A robot's carriage runs on two size 20 profile rails, screwed to the upright face of a welded steel tube. The tube isn't flat enough for them, so each rail needs a true seat and an edge to lie against.

Datum is the rail's centre line and its starting end. The rail is 20 wide and 1,226 long, with 21 holes for M5 at 60 pitch, the first at 8. Its guide blocks are 44 wide and pass 4.6 above the rail's seat. The tube's wall is 5 thick.

Away from the other rail, the flat of the tube ends 15 from the centre line. Toward it, a stop block begins at 60. An end cap's rim begins 1,218 from the start.

Short of a crash, the carriage loads the pair with up to 1.7 kN across the rails, downward. We need 120 a year, two per robot.

A strip of S355 flat bar, sawn to length and welded to the tube, gives metal that can be machined true after the welding has pulled everything about. Seat and shoulder are milled and ground on the beam, in one setting with its other seats.

The strip is 25 wide and 5 thick under the rail. With the tube's wall behind it, an M5 screw finds 10 mm of thread, two diameters; the wall alone would give half that.

The shoulder is 5 wide and 3.5 high, which leaves 1.1 mm under the passing blocks. It lies toward the other rail. On the outer side it would end exactly where the tube's flat ends, with no room for a weld. The upper rail then rests its load on its shoulder.

At 1,216 long, the strip stops 2 mm before the cap's rim and ends 8 mm beyond the outer holes at both ends. So one part serves both rails, turned end for end.

The model, in FreeCAD:

```python
"""Kick rail pad."""

import math
import FreeCAD as App
import Part
from FreeCAD import Vector

PAD, SHOULDER = 5, 3.5  # the beams' rails and racks lie this high on welded strips, against a shoulder
NARROW_PAD = 25
GUIDE_20_WIDTH, GUIDE_20_SCREW = 20, 5
RAIL_PITCH = 60
KICK_RAIL_END = 8
KICK_PAD_LENGTH = 1216  # it ends short of the cap


def rail_holes(length, end):
    return [Vector(x, 0, 0) for x in range(end, length, RAIL_PITCH)]


def drilled(places, diameter, depth):
    return [Part.makeCylinder(diameter / 2, depth, place - Vector(0, 0, depth)) for place in places]


def pad(length, edge, flank, bar, holes, thread):
    """A flat bar along a beam. Its seat, from edge to flank, is milled after welding, then ground in one setting with the beam's other seats."""
    back = edge + math.copysign(bar, flank - edge)
    points = [(edge, -PAD), (back, -PAD), (back, SHOULDER), (flank, SHOULDER), (flank, 0), (edge, 0)]
    profile = Part.makePolygon([Vector(0, y, z) for y, z in points + points[:1]])
    strip = Part.Face(profile).extrude(Vector(length, 0, 0))
    return strip.cut(drilled(holes, thread, PAD))


bar = NARROW_PAD
length = KICK_PAD_LENGTH
end = KICK_RAIL_END

result = pad(length, -GUIDE_20_WIDTH / 2, GUIDE_20_WIDTH / 2, bar, rail_holes(length, end), GUIDE_20_SCREW)
Part.show(result)
```
